A bench machine's base needs a member along each side, front to back; one piece should serve left and right. Measure from the front of the base, which is 528 mm deep. Cross members 40 mm square meet the inner face through a 1 mm sheet wall: at 125, 380 and 504 on the left, at 20, 380 and 504 on the right. A post 40 mm square stands on top at 380 and brings up to 400 N. Cross members and post all have an M8 thread, 22 deep, in the middle of their ends. On the left side, feet with M8 studs sit underneath at 60 and 490. On the right the feet are under the cross members at 20 and 504, not under the member. The cabinet side above is 44 wide, and the member must not stand out past it. The laboratory air may carry acid vapour. We need 60 a year.

On the left the post loads the member between two feet 430 apart: 400 x 320 x 110 / 430 = 33 Nm. A 40 x 40 slot profile in anodised 6063 suits. Its four corner tubes alone, 54 mm² each and 15 mm off the axis, give about 50,000 mm⁴, so the stress is 13 MPa. The right member has no feet and hangs on the cross members at 20 and 504: 400 x 360 x 124 / 484 = 37 Nm, or 15 MPa, so the profile suits there too.

I saw it to 520, which leaves 4 mm at each end for a cap. Screw heads sit in the slots and pull the neighbours' ends against the faces, so nothing is welded. The key needs a way in: 7 mm holes run sideways at 16, 121, 376 and 500 from the front end, and one runs vertically at 376 for the post. Each side uses only three of the four sideways holes, but with all four drilled there is no left or right piece. The lower slot takes nuts for the feet at any place.

The part in build123d (millimetres):

```python
"""Side rail. It runs along z from its front end, which lies 4 mm behind the front of the base; x is up and y is sideways."""

import math
from build123d import *

X, Y, Z = Vector(1, 0, 0), Vector(0, 1, 0), Vector(0, 0, 1)
CUT = Mode.SUBTRACT
WIDTH = 1300
DEPTH = 528
BAR, HALF = 40, 20  # slot profile 40 x 40 with 8 mm slots
SLOT_GAP, SLOT_LIP, SLOT_WIDE, SLOT_DEEP, CORE = 8.2, 2.2, 21, 12.2, 6.8
KEY_HOLE = 7  # for the key of the joint screws
CAP = 4
BASE_Z = 52
BASE_TOP = BASE_Z + HALF
CHEEK = 44
WALL = 1
LEFT, RIGHT = CHEEK + WALL, WIDTH - CHEEK - WALL
SIDE_X = (CHEEK - HALF, WIDTH - CHEEK + HALF)
PARTITION_X = 530
BAY_X = (LEFT + PARTITION_X - WALL) / 2
CROSS_X = (PARTITION_X + HALF, 1120)
WALL_Y = 360
FRONT_Y, BAY_RAIL_Y, BEAM_Y, REAR_Y = HALF, 125, WALL_Y + HALF, DEPTH - CAP - HALF
X_RAIL_Z, TOP_BEAM_Z = 655, 901
BEAM_UNDER = X_RAIL_Z - HALF
BEAM_TOP = TOP_BEAM_Z + HALF


def sin(angle):
    return math.sin(math.radians(angle))


def cos(angle):
    return math.cos(math.radians(angle))


def place(point, up=Z, across=None):
    return Location(Plane(origin=point, x_dir=across, z_dir=up))


def seats(way, *points):
    """Where screw heads bear, each head toward way."""
    return [place(p, way) for p in points]


def square(side, centre=(0, 0), high=None):
    return [(centre[0] + i * side / 2, centre[1] + k * (high or side) / 2) for i in (-1, 1) for k in (-1, 1)]


BARS = {
    "Side rail-1": ((SIDE_X[0], CAP, BASE_Z), Y, DEPTH - 2 * CAP),
    "Side rail-2": ((SIDE_X[1], CAP, BASE_Z), Y, DEPTH - 2 * CAP),
    "Post-1": ((SIDE_X[0], BEAM_Y, BASE_TOP), Z, BEAM_TOP - BASE_TOP),
    "Post-2": ((SIDE_X[1], BEAM_Y, BASE_TOP), Z, BEAM_TOP - BASE_TOP),
    "Inner post-1": ((BAY_X, BEAM_Y, BASE_TOP), Z, BEAM_UNDER - BASE_TOP),
    "Inner post-2": ((CROSS_X[0], BEAM_Y, BASE_TOP), Z, BEAM_UNDER - BASE_TOP),
    "Cross rail-1": ((CROSS_X[0], BAR, BASE_Z), Y, WALL_Y - BAR),
    "Cross rail-2": ((CROSS_X[1], BAR, BASE_Z), Y, WALL_Y - BAR),
    "Long rail-1": ((LEFT, REAR_Y, BASE_Z), X, RIGHT - LEFT),
    "Long rail-2": ((LEFT, BEAM_Y, TOP_BEAM_Z), X, RIGHT - LEFT),
    "Middle rail-1": ((LEFT, BEAM_Y, BASE_Z), X, RIGHT - LEFT),
    "Front rail-1": ((PARTITION_X, FRONT_Y, BASE_Z), X, RIGHT - PARTITION_X),
    "Bay rail-1": ((LEFT, BAY_RAIL_Y, BASE_Z), X, PARTITION_X - WALL - LEFT),
    "X beam-1": ((LEFT, BEAM_Y, X_RAIL_Z + HALF), X, RIGHT - LEFT),
}


def outline(plane, *corners):
    """A polygon; a corner's third number is its radius."""
    with BuildSketch(plane) as sketch:
        Polygon(*[c[:2] for c in corners], align=None)
        for corner in (c for c in corners if len(c) > 2 and c[2]):
            fillet(sketch.vertices().sort_by_distance(corner[:2])[0], corner[2])
    return sketch.sketch


def pin(d, low, high, *places, mode=Mode.ADD):
    """Cylinders along each place's z, or along the piece's own."""
    with Locations(*(places or [(0, 0, 0)])), Locations((0, 0, (low + high) / 2)):
        Cylinder(d / 2, high - low, mode=mode)


def bore(d, low, high, *places):
    pin(d, low, high, *places, mode=CUT)


def bar_section(cells):
    """The slot profile's outline and its hollows, for one cell of 40 x 40 or two above each other."""
    reach = HALF * (cells - 1)
    notch = [(SLOT_GAP / 2, 0), (SLOT_GAP / 2, SLOT_LIP), (SLOT_WIDE / 2, SLOT_LIP), (SLOT_WIDE / 2, SLOT_DEEP - 4), (SLOT_WIDE / 2 - 4, SLOT_DEEP)]
    notch = [(-s, d) for s, d in notch] + notch[::-1]
    rim, hollows = [], []
    for turn in (0, 90, 180, 270):
        out, half = (HALF, HALF + reach) if turn % 180 == 0 else (HALF + reach, HALF)
        middles = sorted({HALF - half, half - HALF})
        side = [(out, 1 - half), *[(out - d, m + s) for m in middles for s, d in notch], (out, half - 1)]
        rim += [(round(a * cos(turn) - b * sin(turn), 3), round(a * sin(turn) + b * cos(turn), 3)) for a, b in side]
    for i, k in square(2):
        hollows.append([(i * a, k * (reach + b)) for a, b in ((12.3, 12.3), (18.3, 12.3), (18.3, 18.3), (12.3, 18.3))])
    if cells == 2:
        waist = [(6, 12.2), (11, 7.7), (18.2, 7.7)]
        right = waist + [(a, -b) for a, b in waist[::-1]]
        hollows.append(right + [(-a, b) for a, b in right[::-1]])
    return rim, hollows, sorted({-reach, reach})


name = "Side rail-1"
ends = ()
across_x = [BEAM_Y - CAP]
across_y = [y - CAP for y in (FRONT_Y, BAY_RAIL_Y, BEAM_Y, REAR_Y)]
cells = 1

length = BARS[name][2]
rim, hollows, cores = bar_section(cells)
with BuildPart() as part:
    with BuildSketch():
        Polygon(*rim, align=None)
        for hollow in hollows:
            add(outline(Plane.XY, *hollow), mode=CUT)
        with Locations(*[(0, y) for y in cores]):
            Circle(CORE / 2, mode=CUT)
    extrude(amount=length)
    for end in ends:
        bore(8, -22, 0, *seats(Z if end else -Z, *[(0, y, length * end) for y in cores]))
    for way, lengths in ((X, across_x), (Y, across_y)):
        if lengths:
            bore(KEY_HOLE, -BAR, BAR, *seats(way, *[(0, 0, s) for s in lengths]))

result = part.part
```
